Driven by a servo motor's plain 14 x 30 shaft, this piece turns three planet gears (27 teeth, module 0.6, 20 degrees, centres 13.5 off the axis) with 6.4 N m at peak and up to 4,000 rpm. Measured forward from the motor's face, a clamp collar of 16 mm bore, opening to 18.8 over its last 1.4 mm on the motor side, lies from 4 to 16 and must stay there when loose; a 20 x 32 x 7 bearing that holds the piece both ways lies from 21 to 28; the planets run from 44 to 54; and the carrier around them has a 16 mm bore from 33 to a floor at 55.5. The shop cuts 3,000 a year and has no tooth grinder.

The planets' centres call for 18 teeth, only 12 mm over the tips, so a 14 mm shaft cannot reach inside them. The teeth therefore stand in front of a hollow hub, in one piece with it. A 9 mm neck joins them. It is below the 9.3 root circle, so the hob runs out, and it sees 16 x 6,400 / (π x 9³) = 45 MPa.

The bore is 14.015 and ends 31 from the motor's face, 1 mm beyond the shaft's tip. Outside, the bearing sits on a ground 20 mm seat between a shoulder and a circlip.

Three saw cuts, 1 wide and 14 deep, divide the end into six fingers about 1 mm thick, which the collar can close. A 17.5 step in front and a 16.3 bead at the end keep the loose collar in place.

31CrMoV9 is nitrided at the teeth without a quench, so they stay as hobbed.

CAD program (CadQuery, mm):

```python
"""Sun gear.

z runs from the front end of the teeth toward the motor, whose face is at z = 54.5.
The names in _AT are places measured from the reducer's output flange instead.
"""

from math import acos, cos, degrees, hypot, pi, radians, sin, tan
import cadquery as cq

BEARING_GRIP = 0.01
SLIP = 0.03
FEMALE_PLAY = 0.015
EDGE, LEAD = 0.3, 0.5
OUTPUT_L = 21
RING_L = 22
INPUT_L = 15
ADAPTER_L = 21
RECESS_L = 4
INPUT_AT = OUTPUT_L + RING_L
ADAPTER_AT = INPUT_AT + INPUT_L
MOTOR_AT = ADAPTER_AT + ADAPTER_L
MODULE, PRESSURE_ANGLE = 0.6, 20
BACKLASH = 0.04 * MODULE
SUN_TEETH = 18
GEARS_AT, SUN_W, PLANET_W = 30, 12, 10
HUB_CLIP = (20, 19, 1.2, 2.6, 4)  # DIN 471
CLIP_PLAY = 0.1
REAR_JOURNAL_D = 20
REAR_BEARING_W = 7
REAR_SHOULDER_D = 23
INPUT_BEARING_Z = 8
RELIEF_W = 1.1
RELIEF_DEPTH = 0.2
ROOT_R = 0.4
MOTOR_SHAFT_D, MOTOR_SHAFT_ROOM = 14, 31
NECK_D, HUB_SHOULDER_L = 9, 1  # the slim neck lets the hob run out and the sun give toward the planets' centre
SLEEVE_D, SLEEVE_L, SLIT_W, SLIT_ANGLES = 16, 14, 1, (0, 60, 120)
COLLAR_STOP_D, BEAD_D, BEAD_L, BEAD_LEAD = 17.5, 16.3, 1.2, 0.7  # the collar snaps over the bead, and stays in place when loose
SUN_AT = GEARS_AT - PLANET_W / 2 - LEAD
HUB_L = MOTOR_AT - RECESS_L - SUN_AT
HUB_SEAT_Z = INPUT_AT + INPUT_BEARING_Z - SUN_AT
HUB_GROOVE_Z = HUB_SEAT_Z + REAR_BEARING_W
HUB_FLOOR_Z = MOTOR_AT - MOTOR_SHAFT_ROOM - SUN_AT
HUB_SHOULDER_Z = HUB_SEAT_Z - HUB_SHOULDER_L
NECK_END = HUB_SHOULDER_Z - (REAR_SHOULDER_D - NECK_D) / 2
BEAD = [(SLEEVE_D - CLIP_PLAY, HUB_L), (BEAD_D, HUB_L - BEAD_LEAD), (BEAD_D, HUB_L - BEAD_L + EDGE), (SLEEVE_D - SLIP, HUB_L - BEAD_L)]
COLLAR_W = 12


def polar(radius, angle):
    return radius * cos(radians(angle)), radius * sin(radians(angle))


def turned(*corners):
    """The solid turned about z from the (diameter, z) corners of its half section."""
    half = cq.Workplane("XZ").polyline([(d / 2, z) for d, z in corners]).close()
    return half.revolve(360, (0, 0, 0), (0, 1, 0))


def band(bore, d, z, length):
    """A plain ring, bore or groove."""
    return turned((bore, z), (d, z), (d, z + length), (bore, z + length))


def clip_groove(clip, z):
    seat, groove, thickness = clip[:3]
    return band(groove, 2 * seat - groove, z, thickness + CLIP_PLAY)


def relief(d, z):
    """The groove that a journal's grinding wheel runs out in."""
    return band(d - 2 * RELIEF_DEPTH, d + 2 * RELIEF_DEPTH, z, RELIEF_W)


def spur_gear(teeth, width, neck):
    """Involute teeth, one on +x. Each gear gives half the backlash.

    Its teeth are chamfered at both ends, to slide into mesh; at the rear down to the neck.
    """
    pitch = MODULE * teeth / 2
    base = pitch * cos(radians(PRESSURE_ANGLE))
    inner = pitch - MODULE * 1.25
    outer = inner + 2.25 * MODULE
    thickness = pi * MODULE / 2 - BACKLASH / 2

    def involute(r):
        return tan(acos(base / r)) - acos(base / r)

    radii = [base + (outer - base) * (k / 5) ** 1.5 for k in range(6)]
    flank = [(r, degrees(thickness / 2 / pitch + involute(pitch) - involute(r))) for r in radii]
    foot, tip = flank[0][1], flank[-1][1]

    outline = cq.Workplane("XY").moveTo(*polar(inner, -foot))
    for at in (360 * k / teeth for k in range(teeth)):
        outline = (
            outline.lineTo(*polar(base, at - foot))
            .spline([polar(r, at - angle) for r, angle in flank[1:]], includeCurrent=True)
            .threePointArc(polar(outer, at), polar(outer, at + tip))
            .spline([polar(r, at + angle) for r, angle in flank[-2::-1]], includeCurrent=True)
            .lineTo(*polar(inner, at + foot))
            .threePointArc(polar(inner, at + 180 / teeth), polar(inner, at + 360 / teeth - foot))
        )
    gear = (
        outline.close().extrude(width)
        .edges("|Z").filter(lambda e: hypot(e.Center().x, e.Center().y) < (inner + base) / 2)
        .fillet(0.3 * MODULE)
    )

    tip_d = MODULE * (teeth + 2)
    face, beyond = tip_d - 2 * LEAD, tip_d + 2 * LEAD
    for d, z, way in ((face, 0, 1), (neck, width, -1)):
        gear = gear.cut(turned((d, z), (beyond, z), (beyond, z + way * (beyond - d) / 2)))
    return gear


teeth, seat, bore = spur_gear(SUN_TEETH, SUN_W, NECK_D), REAR_JOURNAL_D + BEARING_GRIP, MOTOR_SHAFT_D + FEMALE_PLAY
sleeve_z, stop_z = HUB_L - SLEEVE_L, HUB_L - COLLAR_W
hub = turned(
    (0, SUN_W), (NECK_D, SUN_W), (NECK_D, NECK_END), (REAR_SHOULDER_D, HUB_SHOULDER_Z), (REAR_SHOULDER_D, HUB_SEAT_Z),
    (seat, HUB_SEAT_Z), (seat, sleeve_z - EDGE), (seat - 2 * EDGE, sleeve_z), (COLLAR_STOP_D, sleeve_z), (COLLAR_STOP_D, stop_z),
    (SLEEVE_D - SLIP, stop_z), *reversed(BEAD), (bore + 2 * EDGE, HUB_L), (bore, HUB_L - EDGE), (bore, HUB_FLOOR_Z), (0, HUB_FLOOR_Z))
hub = hub.edges("%CIRCLE").edges(cq.selectors.NearestToPointSelector((0, 0, NECK_END))).fillet(2 * ROOT_R)

sun = (
    teeth.union(hub)
    .cut(clip_groove(HUB_CLIP, HUB_GROOVE_Z))
    .cut(relief(REAR_JOURNAL_D, HUB_SEAT_Z))
)
for angle in SLIT_ANGLES:
    slit = cq.Workplane("XY", origin=(0, 0, sleeve_z)).rect(REAR_SHOULDER_D, SLIT_W).extrude(SLEEVE_L)
    sun = sun.cut(slit.rotate((0, 0, 0), (0, 0, 1), angle))

result = sun
```
